Inside a robot's wrist housing, a wheel on the rear end of a pinion shaft is driven by a 17-tooth gear of module 0.8, 20° pressure angle and profile shift +0.5. The centre distance is fixed at 25.2 mm, and the reduction should be about 2.7. The shaft end is 12 mm in diameter and 8.5 mm long from an 18 mm shoulder, which is the datum. It has a 4 × 4 × 8 mm key and an M3 thread for a 16 mm end washer. The driver's teeth span 0 to 9 mm from that shoulder. The surrounding bore is 40 mm. The wheel carries up to 5.1 N m at up to 2,200 rpm in oil. We need 3,000 wheels a year.

At module 0.8, a centre distance of 25.2 mm needs 63 teeth in the pair, so this wheel has 46 and the ratio is 2.71. The driver's +0.5 shift is cancelled by −0.5 here, which keeps the centre distance standard. The tip diameter comes to 37.6 mm and clears the bore by 1.2 mm.

The tooth force is 5.1 / 0.0184 = 277 N. Over a 9 mm face that is 38 MPa, or roughly 110 MPa at the root with a form factor of 2.8. Case-hardened 16MnCr5 carries that and resists wear. The teeth are hobbed, and the bore is ground after hardening.

The wheel is a plain disc without a hub. At 9 mm it stands 0.5 mm past the shaft end, so the end washer clamps the wheel and not the shaft. The through keyway is 1.8 mm deep and leaves 9 mm of rim under the teeth.

The model, in build123d:

```python
"""Spur gear 46."""

import math
from collections import namedtuple
from build123d import *

EDGE = 0.4  # chamfer on turned edges
LEAD_IN, GLAND_LEAD, GLAND_SLOPE = 0.5, 1.5, math.tan(math.radians(30))  # chamfer on the mouths of seats; the longer one where an O-ring slides in
DRILL_POINT = 140
BACKLASH = 0.08  # off each tooth of the spur gears at the motors
PITCH = {3: 0.5, 4: 0.7, 5: 0.8, 6: 1, 8: 1.25, 10: 1.5, 12: 1.75, 20: 1.5}
KEYS = {9: (3, 1.8, 1.4, 8), 12: (4, 2.5, 1.8, 8), 14: (5, 3, 2.3, 14), 15: (5, 3, 2.3, 20), 19: (6, 3.5, 2.8, 20)}  # DIN 6885 by shaft: width, depth in the shaft, depth in the hub, length
AXES = {"+X": ((1, 0, 0), (0, 1, 0)), "-X": ((-1, 0, 0), (0, 1, 0)), "+Y": ((0, 1, 0), (1, 0, 0)), "-Y": ((0, -1, 0), (1, 0, 0)), "+Z": ((0, 0, 1), (1, 0, 0)), "-Z": ((0, 0, -1), (1, 0, 0))}
HERE = Location()
CUT = Mode.SUBTRACT
Cut = namedtuple("Cut", "kind at d depth through cored gland", defaults=(False, 0, False))  # a round cut: drill, tap, ream, sink, cone, bore, seat, groove, or all round a spigot or hub (moat); Z of "at" points out of the metal
Pocket = namedtuple("Pocket", "out floor depth outline cutter")  # a milled face or recess
Gear = namedtuple("Gear", "module teeth z0 z1 shift", defaults=(0,))


def spot(axis, level, u=0, v=0):
    """The point at that level of an axis; u and v run along the other two, in the order X, Y, Z."""
    return Vector({"X": (level, u, v), "Y": (u, level, v), "Z": (u, v, level)}[axis[-1]])


def polar(r, angle, centre=(0, 0)):
    return centre[0] + r * math.cos(math.radians(angle)), centre[1] + r * math.sin(math.radians(angle))


def oblong(u0, u1, v0, v1, r=0):
    return [(u0, v0, r), (u1, v0, r), (u1, v1, r), (u0, v1, r)]


def corners(outline):
    """Each corner of an outline as one point, or as the start, middle and end of its radius."""
    found = []
    for before, (u, v, *r), after in zip(outline[-1:] + outline[:-1], outline, outline[1:] + outline[:1]):
        p = Vector(u, v)
        a, b = ((Vector(*q[:2]) - p).normalized() for q in (before, after))
        half = math.radians(a.get_angle(b)) / 2
        arc = [p + a * (r[0] / math.tan(half)), p + (a + b).normalized() * (r[0] / math.sin(half) - r[0]), p + b * (r[0] / math.tan(half))] if any(r) else [p]
        found.append([(q.X, q.Y) for q in arc])
    return found


def sketch(axis, level, outline):
    runs = [[spot(axis, level, *p) for p in corner] for corner in corners(outline)]
    edges = []
    for run, following in zip(runs, runs[1:] + runs[:1]):
        edges += [Edge.make_three_point_arc(*run)] if len(run) == 3 else []
        edges += [Edge.make_line(run[-1], following[0])] if (run[-1] - following[0]).length > 1e-6 else []
    return Face(Wire(edges))


def stepped(outside, inside=()):
    """The section of a round piece. Each side reads z, diameter, z, diameter, ..., z from the bottom up; a diameter of 0 is solid."""
    sides = [[(d, z) for z0, d, z1 in zip(s[::2], s[1::2], s[2::2]) for z in (z0, z1)] for s in (outside, inside or (outside[0], 0, outside[-1]))]
    return sides[0] + sides[1][::-1]


def chamfered(section, edge=EDGE):
    """A section as (radius, z), with its square outer corners broken."""
    points, found = [Vector(d / 2, z) for d, z in section], []
    for before, p, after in zip(points[-1:] + points[:-1], points, points[1:] + points[:1]):
        a, b = before - p, after - p
        square = edge and p.X > 0 and abs(a.dot(b)) < 1e-6 and a.cross(b).Z < 0 and abs(a.X * a.Y) < 1e-6 and min(a.length, b.length) > 2.2 * edge
        found += [p + a.normalized() * edge, p + b.normalized() * edge] if square else [p]
    return [(p.X, p.Y) for p in found]


def softened(solid, axis, levels, edge):
    for level, r in zip(levels, edge if isinstance(edge, tuple) else (edge, edge)):
        if r:
            along = spot(axis, 1)
            solid = solid.fillet(r, [e for e in solid.edges() if all(abs((e @ t).dot(along) - level) < 1e-4 for t in (0, 0.5, 1))])
    return solid


def slab(axis, a, b, outline, edge=0, mode=Mode.ADD):
    """Extrudes an outline from level a to level b; edge rounds the two ends."""
    add(softened(Solid.extrude(sketch(axis, a, outline), spot(axis, b - a)), axis, (a, b), edge), mode=mode)


def spun(points):
    return Solid.revolve(Face(Wire.make_polygon([(r, 0, z) for r, z in points])), 360, Axis.Z)


def turned(section, edge=EDGE, place=HERE, mode=Mode.ADD):
    add(place * spun(chamfered(section, edge)), mode=mode)


def drill_size(cut):
    """Diameter and full depth of the drill that opens a hole."""
    if cut.kind == "tap":
        return round(cut.d - PITCH[cut.d] + 0.01, 1), cut.depth + 2 * PITCH[cut.d]
    return (round(cut.d - (0.2 if cut.d < 13 else 0.5), 1), cut.depth + 1) if cut.kind == "ream" else (cut.d, cut.depth)


def cutter(cut):
    if isinstance(cut, Pocket):
        return Solid.extrude(sketch(cut.out, cut.floor, cut.outline), Vector(AXES[cut.out][0]) * (cut.depth + 0.5))
    r = cut.d / 2
    if cut.kind == "spigot":
        return cut.at * spun([(r - LEAD_IN, 0), (cut.cored / 2, 0), (cut.cored / 2, -cut.depth), (r, -cut.depth), (r, -LEAD_IN)])
    if cut.kind == "moat":
        return cut.at * spun([(r, 0), (cut.cored / 2, 0), (cut.cored / 2, -cut.depth), (r, -cut.depth)])
    wall = [(r, 0), (r, -cut.depth), (0, -cut.depth)]
    if cut.kind == "cone":
        wall = [(r, 0), (0, -r)]
    elif cut.kind == "seat":
        wall = ([(r + GLAND_LEAD * GLAND_SLOPE, 0), (r, -GLAND_LEAD)] if cut.gland else [(r + LEAD_IN, 0), (r, -LEAD_IN)]) + wall[1:]
    elif cut.kind in ("drill", "tap", "ream") and not cut.through:
        d, depth = drill_size(cut)
        wall = wall[:2] + [(d / 2, -cut.depth), (d / 2, -depth)] * (d < cut.d) + [(0, -depth - d / 2 / math.tan(math.radians(DRILL_POINT / 2)))]
    return cut.at * spun([(0, 0), *wall])


def machined(cuts):
    """Takes off the milled faces, then the bores, then the holes."""
    for pocket in (c for c in cuts if isinstance(c, Pocket)):
        add(cutter(pocket), mode=CUT)
    for kinds in (("bore", "spigot", "moat"), ("seat",), ("sink", "cone", "groove"), ("drill", "tap", "ream")):
        if tools := [cutter(c) for c in cuts if isinstance(c, Cut) and c.kind in kinds]:
            add(tools, mode=CUT)


def involute(base, r):
    return math.sqrt((r / base) ** 2 - 1) - math.acos(base / r)


def tip(gear):
    return gear.module * (gear.teeth + 2 + 2 * gear.shift)


def toothed(gear):
    """Cuts 20 degree involute teeth, one of them on +X."""
    m, z, pressure = gear.module, gear.teeth, math.radians(20)
    pitch = m * z / 2
    base, root, top = pitch * math.cos(pressure), pitch + m * (gear.shift - 1.25), tip(gear) / 2 + 0.05 * m
    thick = m * (math.pi / 2 + 2 * gear.shift * math.tan(pressure)) - BACKLASH
    start = max(base, root)

    def flank(r, side):
        half = math.degrees(thick / (2 * pitch) + involute(base, pitch) - involute(base, max(r, base)))
        return Vector(*polar(r, 180 / z + side * (180 / z - half)), gear.z0)

    beyond = Vector(*polar(top + m / 2, 180 / z), gear.z0)
    edges = [Edge.make_line(flank(root, -1), flank(root, 1))]
    for side in (1, -1):
        edges += [Edge.make_line(flank(root, side), flank(start, side))] if start > root else []
        edges += [Edge.make_three_point_arc(*(flank(r, side) for r in (start, 0.6 * start + 0.4 * top, top))), Edge.make_line(flank(top, side), beyond)]
    gap = Solid.extrude(Face(Wire(edges)), (0, 0, gear.z1 - gear.z0))
    with PolarLocations(0, z):
        add(gap, mode=CUT)


def keyway(shaft, z0, z1):
    width, _, deep, _ = KEYS[shaft]
    slab("Z", z0, z1, oblong(0, shaft / 2 + deep, -width / 2, width / 2), mode=CUT)


def keyseat(shaft, start, toward=1, side="+X"):
    """A key's seat, from start out through the shaft's end."""
    width, deep, _, length = KEYS[shaft]
    return Pocket(side, AXES[side][0][0] * (shaft / 2 - deep), deep, oblong(-width / 2, width / 2, *sorted((start, start + toward * (length + width + 1))), width / 2), width - 0.5)


Motor = namedtuple("Motor", "side corner length flange back pilot pilot_high pcd bolt shaft collar shaft_end screw")
SMALL = Motor(side=60, corner=17, length=97, flange=6, back=22, pilot=50, pilot_high=3, pcd=70, bolt=4, shaft=9, collar=10, shaft_end=27.5, screw=3)
GEAR_WIDE, GEAR_HUB, WHEEL_BORE = 9, 9, 12
SPUR_17, SPUR_24, SPUR_66 = Gear(0.8, 17, GEAR_HUB, GEAR_HUB + GEAR_WIDE, 0.5), Gear(1, 24, GEAR_HUB, GEAR_HUB + GEAR_WIDE), Gear(1, 66, 6, 6 + GEAR_WIDE)
SPUR_46, SPUR_50 = (Gear(SPUR_17.module, teeth, 0, GEAR_WIDE, -SPUR_17.shift) for teeth in (46, 50))


def spur_blank(gear, shaft, hub=0):
    return stepped((*((0, hub) if hub else ()), gear.z0, tip(gear), gear.z1), (0, shaft, gear.z1))


def spur_gear(gear, shaft, hub=0):
    with BuildPart() as part:
        turned(spur_blank(gear, shaft, hub), 0.2)
        toothed(gear)
        if gear == SPUR_17:
            machined([KEY_SLOT])
        else:
            keyway(shaft, 0, gear.z1)
    return part.part


SPURS = {17: (SPUR_17, SMALL.shaft, 12.2), 24: (SPUR_24, SMALL.shaft, 15), 46: (SPUR_46, WHEEL_BORE), 50: (SPUR_50, WHEEL_BORE), 66: (SPUR_66, WHEEL_BORE, 22)}
KEY_SLOT = keyseat(SMALL.shaft, GEAR_HUB - 0.5, -1)._replace(floor=3.8, depth=2.5)  # the smallest gear takes its key in a slot of its hub, which keeps the rim under its teeth whole

result = spur_gear(*SPURS[46])
```
